Under load, the rear end of a stacker fork tries to lever itself up against the carriage's heel beam. A pair of these pieces, one beside each flange of the fork, must lead that push into the beam. Per fork it is about 41 kN, upward at the beam's back edge.

Datum: the lower back corner of the beam.
- Beam: a square tube of 101.6 mm, corners rounded 12.7, wall 6.35.
- Fork: passes under the beam and touches it. It ends level with the beam's back, and its flanges reach 73 mm down.
- Face plate: closes the front, 101.6 mm forward.
- Behind the beam the mast passes at 20 mm. With the forks down, a frame beam also lies there, 11.8 mm back and up to 1 mm above the datum, its top corner rounded 16.
- The floor is then 90 mm down.

Four go in each truck, 600 a year.

Each piece takes about 20 kN. If that entered the beam only from below, it would press on the thin floor of the tube. So the plate gets a horn that climbs the beam's back and delivers the push as shear along the upright wall.

It is laser cut from 12.7 mm S355. The main part fills the 101.6 mm from the beam's back to the face plate and reaches 65 mm down, so it can be welded along most of the fork's flange.

The horn stands 12 mm behind the beam, which leaves 8 mm to the mast, and rises 38 mm up the wall, thinning to 5 mm at its tip. Its root is about 35 mm high. If the horn took the whole 20 kN, that root would see 20,000 / (35 x 12.7) = 45 MPa in shear. The lower edge slants forward to clear the frame beam when the forks are down.

A 10 mm radius in the inner corner fits round the beam's rounded edge.

CAD program (FreeCAD, mm):

```python
"""Heel plate, drawn from the side: x points forward, y up. The beam's lower back corner is at x = 20, y = 90."""

import math

import FreeCAD as App
import Part
from FreeCAD import Vector

T13 = 12.7
CARRIAGE_X = 20
CARRIAGE_D = 101.6
FORK_TOP = 90
FACE_X = CARRIAGE_X + CARRIAGE_D
HEEL_LOW = 25
HORN_W, HORN_TIP, HORN_Z, HORN_COPE_R = 12, 5, (55, 128), 10  # of a heel plate, behind the heel beam
FACE_LOW = FORK_TOP + 15


def rounded(corners, radii):
    """A face inside the corners, each with its radius."""
    points = [Vector(x, y, 0) for x, y in corners]
    ends, arcs = [], []
    for i, (p, r) in enumerate(zip(points, radii)):
        if not r:
            ends.append((p, p))
            continue
        u = (points[i - 1] - p).normalize()
        v = (points[(i + 1) % len(points)] - p).normalize()
        half = u.getAngle(v) / 2
        start = p + u * (r / math.tan(half))
        end = p + v * (r / math.tan(half))
        middle = p + (u + v).normalize() * (r / math.sin(half) - r)
        ends.append((start, end))
        arcs.append((i, Part.Arc(start, middle, end).toShape()))
    arcs = dict(arcs)
    edges = []
    for i, (start, end) in enumerate(ends):
        if i in arcs:
            edges.append(arcs[i])
        edges.append(Part.LineSegment(end, ends[(i + 1) % len(ends)][0]).toShape())
    return Part.Face(Part.Wire(edges))


back, (root, top) = CARRIAGE_X - HORN_W, HORN_Z
horn = [(CARRIAGE_X, top), (CARRIAGE_X - HORN_TIP, top), (back, FACE_LOW), (back, FORK_TOP), (CARRIAGE_X, root)]
plate = rounded(
    [(CARRIAGE_X, HEEL_LOW), (FACE_X, HEEL_LOW), (FACE_X, FORK_TOP), (CARRIAGE_X, FORK_TOP), *horn],
    [6, 6, 0, HORN_COPE_R, 0, 0, 20, 20, 20],
).extrude(Vector(0, 0, T13))

result = plate
Part.show(result)
```
